The front of a drone's battery lid must not lift in the airstream. Two of these parts hold it down, and each may see 5 N upward. They stay on the lid and engage when it slides rearward into place.

Datum: the lid's front edge and top face. The lid is 2 mm thick, with 2 mm of free space beneath it. A seal begins 23 mm behind the edge; keep any fastening ahead of it.

In front of the lid, the aircraft's skin turns down at 94.6° to the deck, so it runs forward as it falls. A 5 mm hole in that skin is centred 19.5 mm below the lid's top, where the skin's outer face is 2.8 mm ahead of the lid's edge. The skin is 1.5 mm thick. The lid slides 12 mm to open.

Outdoor use, 100 a year.

A folded strip can reach over the edge, down the skin and back through the hole. I use 1 mm 5052-H32, cut by laser and folded twice, the toe first and then the leg. This alloy takes the tight 1 mm bends.

The back lies on the lid, with two 2.5 mm rivet holes 20 mm apart. They are about 10 mm behind the lid's edge, ahead of the seal. The strip is 32 mm wide, which spreads the pull on the lid.

The leg is bent square. Because the skin runs forward as it falls, the leg's lower end bears on it and stops the lid.

Below that the strip narrows to a 4 mm toe, which enters the 5 mm hole and reaches about 5.7 mm past the skin. The 12 mm slide frees it. Even with 5 N at the tip, its bend sees 5 × 7.5 / 0.67 = 56 MPa. Anodising protects it outdoors.

The part in build123d (millimetres):

```python
"""Lid hook."""

from functools import cache
from build123d import *

HOOK_W = 32
HOOK_T = 1
HOOK_TOP = 20
HOOK_DROP = 21
TOE = (4, 6)
HOOK_RIVETS = [(-12, -10), (-12, 10)]
RIVET_HOLE = 2.5


def outline(corners, plane=Plane.XY):
    """A sketch through corners (x, y), or (x, y, radius) where they are rounded."""
    with BuildSketch(plane) as sketch:
        Polygon(*[c[:2] for c in corners], align=None)
        for x, y, radius in (c for c in corners if len(c) == 3):
            fillet(sketch.vertices().sort_by_distance((x, y, 0))[0], radius)
    return sketch.sketch


ON_FLOOR = (Align.CENTER, Align.CENTER, Align.MIN)
HOOK_LEG = HOOK_DROP - 2.5 * HOOK_T


@cache
def make_lid_hook():
    """Drawn on its back: z points down from its top face, 1 mm above the lid's, and x points forward from 1.6 mm ahead of the lid's edge.

    Its leg lies over the aircraft's skin and its toe reaches through it, so the airstream can't lift the lid.
    """
    t, r = HOOK_T, HOOK_T - 1e-3
    with BuildPart() as hook:
        side = [(-HOOK_TOP, 0), (2 * t, 0, t + r), (2 * t, HOOK_DROP, t + r), (-TOE[1], HOOK_DROP), (-TOE[1], HOOK_DROP - t), (t, HOOK_DROP - t, r), (t, t, r), (-HOOK_TOP, t)]
        extrude(outline(side, Plane.XZ), HOOK_W / 2, both=True)
        with Locations(*[(0, s * (TOE[0] + HOOK_W) / 2, HOOK_LEG) for s in (-1, 1)]):
            Box(HOOK_TOP, HOOK_W, HOOK_DROP, align=ON_FLOOR, mode=Mode.SUBTRACT)
        with Locations(*[(x, y, t) for x, y in HOOK_RIVETS]):
            Hole(RIVET_HOLE / 2, 2 * t)
    return hook.part


result = make_lid_hook()
```
